This is the back and both sides of a robot's screen mast. Datum: top of the foot plate, and the mast's rear face; "ahead" means toward the nose.

A front plate, 153 wide, closes it. Its outer face is 42 ahead up to a height of 562, then leans out at 43 degrees to 80 ahead at 603, where a camera looks down. The head's steel back plate leans back 26 degrees; its lower edge is 42 ahead at 599, and the mast carries it from there up. Ahead of that edge the head's underside rises at 26 degrees, to about 618 at 80 ahead; the front plate goes straight up from 603 to meet it.

A 200 N push may come at the screen, 690 high. Cables run inside. A USB socket, 15 × 7, snaps into the back at height 622, 53 left of the middle. A push button for a 20 hole goes in the right side, 470 high, 23 ahead. The foot's screws, at 94 each side, must stay reachable. 400 a year, indoors, in full view.

The push gives 200 × 690 = 138 N m at the foot. Closed by its front plate, the mast is a tube of 156 × 42. In 1.5 mm sheet its section modulus is about 9,800 mm³, so the stress is 14 MPa and the tube's own bending moves the screen about half a millimetre. Thinner sheet would carry it too, but would be harder to weld flat where everyone looks.

A bought tube can't widen at the top for the camera. So I fold back and sides from one DC01 blank with only two bends. The rear corners are smooth, and the seams lie at the front. The front plate drops between the sides, which makes the mast 156 wide and leaves the foot's screws clear.

The laser cuts the sides to follow the front plate's lean and, at the top, the slope of the head's back. The sides then meet the head plate along about 90 mm each, a long seam for welding. Socket and button openings are cut in the same blank, 0.2 to 0.4 mm over size.

The part in build123d (millimetres):

```python
"""Mast channel. The mast's back and both sides.

Drawn where it stands in the robot: the foot plate's top is z = 380, the mast's rear face y = -272; -y is ahead and +x left.
"""

import math
from build123d import *

DECK_Z = 375
MAST_W, MAST_D, MAST_T, MAST_Y = 156, 42, 1.5, -293
MAST_FRONT, MAST_BACK = MAST_Y - MAST_D / 2, MAST_Y + MAST_D / 2
FOOT_T = 5
MAST_Z = DECK_Z + FOOT_T
CHIN_Z, CHIN_ANGLE, CHIN_L = 942, 43, 56
CHIN_TIP = (MAST_FRONT - CHIN_L * math.sin(math.radians(CHIN_ANGLE)), CHIN_Z + CHIN_L * math.cos(math.radians(CHIN_ANGLE)))
SERVICE_AT = (53, 1002)  # USB socket in the mast's back
RELEASE_AT, RELEASE_D = (MAST_Y - 2, 850), 20  # brake release button in the mast's right side
HEAD_H = 162
HEAD_LEAN = 26
SHELL_D = 43
HEAD_PLATE_T = 2
HEAD = Location((0, -319, 1072), (90 - HEAD_LEAN, 0, 0))  # middle of the face
BASED = (Align.CENTER, Align.CENTER, Align.MIN)


def outline(*corners):
    """A face through corners (x, y) or (x, y, radius)."""
    spots, runs = [Vector(c[0], c[1]) for c in corners], []
    for k, (corner, p) in enumerate(zip(corners, spots)):
        r = corner[2] if len(corner) > 2 else 0
        a, b = (spots[k - 1] - p).normalized(), (spots[(k + 1) % len(spots)] - p).normalized()
        half = math.radians(a.get_angle(b)) / 2
        runs.append([p + a * (r / math.tan(half)), p + (a + b).normalized() * (r / math.sin(half) - r), p + b * (r / math.tan(half))] if r else [p])
    edges = []
    for run, following in zip(runs, runs[1:] + runs[:1]):
        edges += [Edge.make_three_point_arc(*run)] if len(run) > 1 else []
        edges.append(Edge.make_line(run[-1], following[0]))
    face = Face(Wire(edges))
    return face if face.normal_at().Z > 0 else -face


def folded(t, *corners):
    """The section of a sheet t thick that lies left of the line through corners; a third number is the inside radius, else t."""
    spots = [Vector(c[0], c[1]) for c in corners]
    ways = [(b - a).normalized() for a, b in zip(spots, spots[1:])]
    near, far = [], []
    for corner, p, a, b in zip(corners, spots, ways[:1] + ways, ways + ways[-1:]):
        r, turn = corner[2] if len(corner) > 2 else t, a.cross(b).Z
        q = p + Vector(-a.Y - b.Y, a.X + b.X) * (t / (1 + a.dot(b)))
        bent = abs(turn) > 1e-9
        near.append((p.X, p.Y, bent * (r + t * (turn > 0))))
        far.append((q.X, q.Y, bent * (r + t * (turn < 0))))
    return outline(*near, *far[::-1])


def spot(place, x=0, y=0, z=0):
    """Where a point of a placed piece lies in the product."""
    return [round(v, 3) for v in (place * Pos(x, y, z)).position]


def upright(y):
    """The plane across the robot at y, with x and z as its axes; it looks forward."""
    return Plane.XZ.offset(-y)


HEAD_D = SHELL_D + HEAD_PLATE_T
HEAD_HEEL = spot(HEAD, 0, -HEAD_H / 2 - 0.3, -HEAD_D)[1:]
HEAD_SLOPE = math.tan(math.radians(HEAD_LEAN))


def under_head(y):
    """The height at which the mast meets the head's underside, or its back."""
    return HEAD_HEEL[1] + max((HEAD_HEEL[0] - y) * HEAD_SLOPE, (y - HEAD_HEEL[0]) / HEAD_SLOPE)


x, bend, tip = MAST_W / 2, MAST_BACK - 2 * MAST_T, CHIN_TIP[0]
with BuildPart() as mast:
    with BuildSketch(Plane.XY.offset(MAST_Z)):
        add(folded(MAST_T, (x, tip), (x, MAST_BACK), (-x, MAST_BACK), (-x, tip)))
    extrude(amount=under_head(bend) - MAST_Z)
    with BuildSketch(Plane.YZ):
        add(outline((tip, MAST_Z), (MAST_FRONT, MAST_Z), (MAST_FRONT, CHIN_Z, MAST_T), CHIN_TIP))
        add(outline((tip, under_head(tip)), HEAD_HEEL, (bend, under_head(bend)), (tip, under_head(bend))))
    extrude(amount=MAST_W, both=True, mode=Mode.SUBTRACT)
    with Locations((0, MAST_BACK - MAST_T / 2, under_head(bend))):
        Box(MAST_W - 6 * MAST_T, MAST_T, under_head(MAST_BACK - MAST_T) - under_head(bend), align=BASED)
    with BuildSketch(upright(MAST_BACK)), Locations(SERVICE_AT):
        Rectangle(15.4, 7.4)  # snap-in USB-A socket
    extrude(amount=MAST_T, mode=Mode.SUBTRACT)
    with BuildSketch(Plane.YZ.offset(-x)), Locations(RELEASE_AT):
        Circle(RELEASE_D / 2 + 0.1)
    extrude(amount=MAST_T, mode=Mode.SUBTRACT)

result = mast.part
```
